One sliding latch holds our fuse holder on a TH35 rail. Heights are from the rail's lower edge with its upper edge in the fixed hooks; depths are behind the rail's seating face; sideways, from the pole's middle.

The lip is 1 or 1.5 mm thick. The latch runs vertically in a channel 3.6 deep, from 7.5 left to 16.4 right. From 6.8 below the edge upward, the channel is open to 5 deep, and the ledge there should end the downward travel. A coil spring, 3.2 in diameter and 16 long, stands 5.6 left on a fixed seat whose top is 21.7 below and underside 23.7 below. It pushes up with 8.5 to 14.5 N.

The holder is pressed on by hand and released by a screwdriver from the front, with up to 30 N. The driver has access from 5 to 13 right, between 36.4 and 47 below. 40,000 a year.

It slides in plastic without grease, which points to acetal, injection moulded as a flat plate 3.2 mm thick.

The nose thickens to the rear and ends in a slope, so pressing the holder onto the rail pushes the latch down. Behind the lip it has a wedge at 30° to its travel. The spring drives this up until it meets the lip, so either thickness is held without play: the nose reaches 2.4 mm behind a 1 mm lip and 1.6 mm behind a 1.5 mm one.

An 18 mm notch in the left edge takes the spring and its seat. The notch's lower edge meets the seat's underside and stops the latch going up. A step under the nose meets the ledge after about 3.5 mm down, which leaves the rail 0.7 mm clear.

The tail carries a 5 x 2 mm eye for the screwdriver. The 1.8 mm bar below the eye sees about 11 MPa at 30 N.

CAD program (OpenSCAD, mm):

```openscad
// Rail latch. Drawn as it stands in the pole: x runs right from the pole's middle, y back from the rail's seating face,
// and z up, with the rail's lower edge at z = 55.7.

$fn = 96;

PITCH = 36;
WALL = 1.6;
DRAFT = 0.5;
PLAY = 0.2;
HALF = PITCH / 2;
ROOM = HALF - WALL;
FOOT = 5;
RAIL_Z = 73;
RAIL_LOW = RAIL_Z - 17.7;
LIP_SLOT = 1.6;
LATCH_T = 3.2;
LATCH_X = [-7.3, ROOM - PLAY];
LATCH_LOW = 29;
LATCH_GRIP = 3.2;
LATCH_HEAD = 52.5;
LATCH_TAIL = [3.5, 12, 13];
LATCH_EYE = [5.2, 10.2, 14.8, 16.8];
COIL_SEAT = [32, 34];
COIL_D = 3.2;
COIL_L = 16;
COIL_X = -5.6;
WEDGE = [[PLAY, 54.7], [LIP_SLOT, 57.1]];  // 30 degrees: presses either lip on the floor, and the rail into the hook

left = LATCH_X[0];
right = LATCH_X[1];
tail_left = LATCH_TAIL[0];
tail_right = LATCH_TAIL[1];
tail_end = LATCH_TAIL[2];
tail_r = 1;
tip = RAIL_LOW + LATCH_GRIP;
coil_top = COIL_SEAT[1] + COIL_L;
notch = COIL_X + COIL_D / 2 + 2 * PLAY;
eps = 0.01;

// How far a drafted wall has moved in at y; it has its size at y = PLAY.
function inset(y, lean) = (y - PLAY) * tan(lean);

// A block from y0 to y1; it narrows on the way, or widens if lean is negative.
module bar(x0, x1, z0, z1, y0 = 0, y1 = FOOT, lean = DRAFT) {
    size = [x1 - x0, z1 - z0];
    near = size - 2 * inset(y0, lean) * [1, 1];
    far = size - 2 * inset(y1, lean) * [1, 1];
    translate([(x0 + x1) / 2, y0, (z0 + z1) / 2])
        rotate([-90, 0, 0])
            linear_extrude(height = y1 - y0, scale = [far[0] / near[0], far[1] / near[1]], slices = 1)
                square(near, center = true);
}

// A drafted round, for the corners of the tail.
module round_bar(x, z, r, y0 = 0, y1 = FOOT, lean = DRAFT) {
    translate([x, y0, z])
        rotate([-90, 0, 0])
            cylinder(h = y1 - y0, r1 = r - inset(y0, lean), r2 = r - inset(y1, lean));
}

module tail() {
    hull() {
        for (x = [tail_left + tail_r, tail_right - tail_r])
            round_bar(x, tail_end + tail_r, tail_r);
        bar(tail_left, tail_right, tail_end + tail_r, LATCH_LOW + 1);
    }
    // fillets where the tail meets the plate
    difference() {
        bar(tail_left - tail_r, tail_right + tail_r, LATCH_LOW - tail_r, LATCH_LOW + 1, lean = 0);
        for (x = [tail_left - tail_r, tail_right + tail_r])
            round_bar(x, LATCH_LOW - tail_r, tail_r, -eps, FOOT + eps, -DRAFT);
    }
}

module plate() {
    difference() {
        union() {
            bar(left, right, LATCH_LOW, tip);
            tail();
        }
        // room for the coil
        bar(left - 1, notch, COIL_SEAT[0], coil_top, -eps, FOOT + eps, -DRAFT);
        // the eye
        bar(LATCH_EYE[0], LATCH_EYE[1], LATCH_EYE[2], LATCH_EYE[3], -eps, FOOT + eps, -DRAFT);
    }
}

// the nose, with its lead-in
module nose() {
    rotate([90, 0, 90])
        linear_extrude(height = 2 * HALF, center = true)
            polygon(concat(
                [[PLAY, 0]], WEDGE,
                [[LIP_SLOT, tip + 0.6], [FOOT - PLAY, RAIL_LOW],
                 [FOOT - PLAY, LATCH_HEAD], [PLAY + LATCH_T, LATCH_HEAD], [PLAY + LATCH_T, 0]]));
}

difference() {
    intersection() {
        plate();
        nose();
    }
    // coring
    bar(notch + 2, right - 2, LATCH_LOW + 2, coil_top - 6, PLAY - eps, WALL);
}
```
